Design an insulating deck between a contactor's 400 V contacts and its 230 V coil; 6 kV impulse, 300,000 a year. Millimetres, from the middle of the rail face: x right, y up, z forward.

- Housing: 33 × 82 inside. Its inner walls end at z 23, but at x ±9 they reach 25 beside the screws. Catch windows: x ±13.5, to z 27.5.
- Bars: y ±14.5, fronts at z 6.25 (x ±5) and 15.25 (x ±13).
- Main screws: y ±31.5, 5.8 heads to z 21.45. Keep them in; drivers enter at z 42.5.
- Magnet plate: z 25.2, 3 mm holes at y ±11, pressed back with 40 N.
- Centre: 9.86 plunger, 12 return spring.
- Coil clamps: 6.4 × 5.4, y ±37, 0.9 N m.
- Circuit board: x 14.6, back edge z 27.5.
- Flag pivot: 2.4, x -14.3, y -11, z 44.
- Rivet posts of the housing: 5.3 where they pass the deck, x 0, y ±25.
- Contact carrier: body to z 16, with 1.2 × 4 fins at x ±9, y 0, to z 20; moves 2.8 forward; its 1.4 × 6 arm passes the deck at x -14.9, y 0, to the flag.
- Coil links, from the clamps to the board: 0.8 thick, middle at z 29.6; 1.6 wide where they pass x 10, y ±25.
- Cover: a tongue 15.6 wide at each end, inner face y ±40.65, reaches back to z 31.5.

One moulding closes the contact channels, carries the magnet and guides the screwdrivers. Glass-filled polyamide of flame class V0 insulates and is stiff enough for that.

The plate is 1.2 mm thick. Hooded slots take the housing walls that rise past 23 mm, so the path between inner and outer screws climbs over them. Ribs reach back to the bars and hold them down.

Over each main screw a collar ends 0.2 mm in front of the head. Its 4.8 mm hole narrows to 4.58 mm halfway up the tube, and passes a 4.5 mm driver but not the 5.8 mm head. Tubes lead the driver in from 42.4 mm and keep it away from the coil circuit.

The magnet rests on two 18 × 3.3 mm seats. Pegs of 2.85 mm locate it. The plunger passes a 10.6 mm hole, and a shallow recess centres its spring.

Close pockets stop the coil clamps from turning. Four barbs snap into the housing's windows. A side slide forms the flag's pivot hole.

CAD program (CadQuery, mm):

```python
"""Deck."""

import cadquery as cq

WIDTH = 35.8
HEIGHT = 85
SEAM = 35.5
SHOULDER = 44
FRONT = 58
WALL = 1.3
SKIN = 1.5
RIB = 1.2
DRAFT = 0.5
ROOT = 0.35  # inside radius among ribs
LAP = 4
END_LAP = 15.6
INNER, OUTER, SCREW_Y, COIL_Y, RIVET_Y = 5, 13, 31.5, 37, 25
COIL_THROAT = (3, 3.8, 27.4)
DRIVER_D = 4.6
RIVET_BOSS = 5.7
WINDOW = (-11.5, -11)
CATCH_X = 13.5
CATCH_Z = 27.5
CATCH_W = 5
STROKE = 2.8
STRIP = 1.5
BAR_W = 5
TONGUE_W = 4
BAR_Z = 10
CRANK = 4.5
SEAT_Y = 14.5
CARRIER_TOP = 16
CARRIER_T = 4
DIVIDER_T = 1.4
DIVIDER_X = (INNER + OUTER) / 2
DECK, DECK_T, CREST, CREST_L, SPRING_SEAT, ARM_X, ARM_T, ARM_W = 23, 1.2, 2, 9, 0.4, -14.9, 1.4, 6
DECK_TOP = DECK + DECK_T
CAGE_W = 6.4
TAB_NECK = 3
COIL_CAGE = (3, 0.5, 5.4, 3.8, 0.8)
SCREW_L = 8.3
HEAD_H = 2.4
LINK_Z = 29.6
LINK_T = COIL_CAGE[4]
LINK_Y = 25
LINK_W = 1.6
FORK_X = 10
COLLAR_Z, TUBE_D, TUBE_TOP = BAR_Z + STRIP / 2 + SCREW_L + HEAD_H + 0.2, 6.6, SHOULDER - SKIN - 0.1
TUBE_WAIST = (COLLAR_Z + TUBE_TOP) / 2
PLATE = 25.2
PLATE_W = 18
PEG_Y = 11
PEG_D = 3
BORE = 10
PIN_Y = 12.5
BOARD_X = 15.1
BOARD_Z = 34.5
BOARD_H = 14
BOARD_T = 1
PIVOT_Z = 44
PIVOT_D = 2.4
FLAG_X = -14.3
RETURN_SPRING = (0.6, 12, 3, 22.2, DECK + SPRING_SEAT - CARRIER_TOP)  # wire, outside diameter, active coils, free length, fitted length; 3.8 N as fitted
ENDS, POLES, MIDDLE = (1, -1), (-OUTER, -INNER, INNER, OUTER), [(0, 0)]
TERMINALS = [(x, end) for x in POLES for end in ENDS]


def pair(x, y):
    return [(x, y), (-x, -y)]


def four(x, y):
    return pair(x, y) + pair(-x, y)


def poles(y):
    return [(x, end * y) for x, end in TERMINALS]


def planes(places, z0, z1):
    """A workplane at z0 that faces z1, with the places as its points."""
    up = 1 if z1 > z0 else -1
    plane = cq.Plane(origin=(0, 0, z0), xDir=(1, 0, 0), normal=(0, 0, up))
    return cq.Workplane(plane).pushPoints([(x, up * y) for x, y in places])


def block(places, w, h, z0, z1, r=0, draft=DRAFT):
    """A pad or pocket, w x h at z0, that narrows by the draft toward z1."""
    outline = planes(places, z0, z1).rect(w - 2 * r, h - 2 * r)
    if r:
        outline = outline.offset2D(r)
    return outline.extrude(abs(z1 - z0), taper=draft)


def peg(places, d, z0, z1, draft=0):
    """A round boss or hole, d across at z0."""
    return planes(places, z0, z1).circle(d / 2).extrude(abs(z1 - z0), taper=draft)


def coves(piece, r):
    """Rounds the inside corners."""
    solid = piece.solids().val()

    def inside_corner(e):
        faces = e.ancestors(solid, "Face").Faces()
        if len(faces) != 2:
            return False
        middle = e.positionAt(0.5)
        across = faces[0].normalAt(middle) - faces[1].normalAt(middle)
        return solid.isInside(middle + across * 0.01)

    return piece.edges().filter(inside_corner).fillet(r)


def pivot_hole():
    return (
        cq.Workplane("YZ", origin=(FLAG_X, 0, 0))
        .moveTo(WINDOW[1], PIVOT_Z)
        .circle(PIVOT_D / 2 + 0.1)
        .extrude(3.5)
    )


edge, top = HEIGHT / 2 - WALL - 0.3, TUBE_TOP
forks, ledges = [(FORK_X, end * LINK_Y) for end in ENDS], [(BOARD_X - BOARD_T, end * (PIN_Y + 4)) for end in ENDS]

deck = (
    block(MIDDLE, WIDTH, HEIGHT, DECK_TOP, DECK)
    # ribs that hold the bars down
    .union(block(four(INNER, SEAT_Y), BAR_W - 0.2, SKIN, DECK, BAR_Z - CRANK + STRIP / 2))
    .union(block(four(OUTER, SEAT_Y), BAR_W - 0.2, RIB, DECK, BAR_Z + CRANK + STRIP / 2))
    # collars that keep the screws in
    .union(peg(poles(SCREW_Y), 6.3, DECK, COLLAR_Z, draft=1))
    # baffles between the poles
    .union(block(pair(DIVIDER_X + 1.5, 0), RIB, CARRIER_T + 3, DECK, CARRIER_TOP + STROKE + 0.2))
    # screwdriver tubes
    .union(peg(poles(SCREW_Y), TUBE_D, DECK_TOP, top, draft=DRAFT))
    .union(block(four(DIVIDER_X, SCREW_Y), 3, RIB, DECK_TOP, top))
    # hoods over the base's crests
    .union(block(four(DIVIDER_X, SCREW_Y), 3.4, CREST_L + 2.2, DECK_TOP, DECK + CREST + 1.1))
    # pockets of the coil terminals
    .union(block(pair(0, edge - 4.3), CAGE_W + 2.9, 8.5, DECK_TOP, top))
    # seats of the magnet
    .union(block(pair(0, PEG_Y), PLATE_W, PEG_D + 0.3, DECK_TOP, PLATE))
    .union(block([(FLAG_X + 1.7, WINDOW[1])], 2.8, 5, DECK_TOP, PIVOT_Z + 2.5))
    # ledges on which the board stands
    .union(block(ledges, 2.8, SKIN, DECK_TOP, BOARD_Z - BOARD_H / 2 + 1.5))
    .union(block(four(CATCH_X, edge - 0.75), CATCH_W, 1.5, DECK_TOP, CATCH_Z - 0.1))
)
deck = coves(deck, ROOT)

deck = (
    deck.intersect(block(MIDDLE, WIDTH - 2 * WALL - 0.5, 2 * edge, 0, FRONT, r=ROOT, draft=0))
    .cut(peg(MIDDLE, RETURN_SPRING[1] + 0.5, DECK, DECK + SPRING_SEAT, draft=15))
    .cut(block(four(DIVIDER_X, SCREW_Y), DIVIDER_T - 0.1, CREST_L, DECK, DECK + CREST + 0.1))
    .cut(block(pair(0, COIL_Y), CAGE_W + 0.7, COIL_CAGE[2] + 0.7, top, DECK_TOP, r=0.5))
    .cut(block(pair(0, edge), COIL_THROAT[0], 3, LINK_Z, DECK_TOP + 1.2))
    .cut(block(pair(0, edge), END_LAP, 3, top, SEAM - LAP - 0.3))
    .cut(block(pair(0, edge), TONGUE_W + 0.15, 3, SEAM - LAP, LINK_Z - LINK_T / 2))
    .cut(block(pair(0, COIL_Y - 3.5), LINK_W + 0.35, 3, top, LINK_Z - LINK_T / 2))
    .cut(block(pair(0, COIL_Y - 3.3), TAB_NECK + 0.8, 3, top, LINK_Z + 0.3))
    # forks that keep the screws' torque off the solder
    .union(block(forks, SKIN, LINK_W + 2.6, DECK_TOP, LINK_Z + 1.2))
    .cut(block(forks, 2, LINK_W + 0.15, LINK_Z + 1.2, LINK_Z - LINK_T / 2))
    .cut(block([(x + 1, y) for x, y in ledges], 2, 2, BOARD_Z - BOARD_H / 2 + 1.5, BOARD_Z - BOARD_H / 2))
)
for z in (top, COLLAR_Z):
    deck = deck.cut(peg(poles(SCREW_Y), DRIVER_D + 0.2, z, TUBE_WAIST, draft=0.6))

for x in (-CATCH_X, CATCH_X):  # barbs
    for end in ENDS:
        barb = (
            cq.Workplane("YZ", origin=(x, 0, 0))
            .polyline(
                [
                    (end * (edge - 0.3), DECK_TOP + 0.3),
                    (end * (edge + 0.6), CATCH_Z - 0.6),
                    (end * (edge + 0.6), CATCH_Z - 0.1),
                    (end * (edge - 0.3), CATCH_Z - 0.1),
                ]
            )
            .close()
            .extrude(CATCH_W / 2 - 0.5, both=True)
        )
        deck = deck.union(barb)

deck = (
    deck.union(peg(pair(0, PEG_Y), PEG_D - 0.15, PLATE, PLATE + 1.1, draft=3))
    .cut(pivot_hole())
    .cut(peg(MIDDLE, BORE + 0.6, DECK_TOP, DECK))
    .cut(peg(pair(0, RIVET_Y), RIVET_BOSS, DECK_TOP, DECK))
    .cut(block([(ARM_X - 1, 0)], ARM_T + 2.4, ARM_W + 0.5, DECK_TOP, DECK))
)

result = deck
```
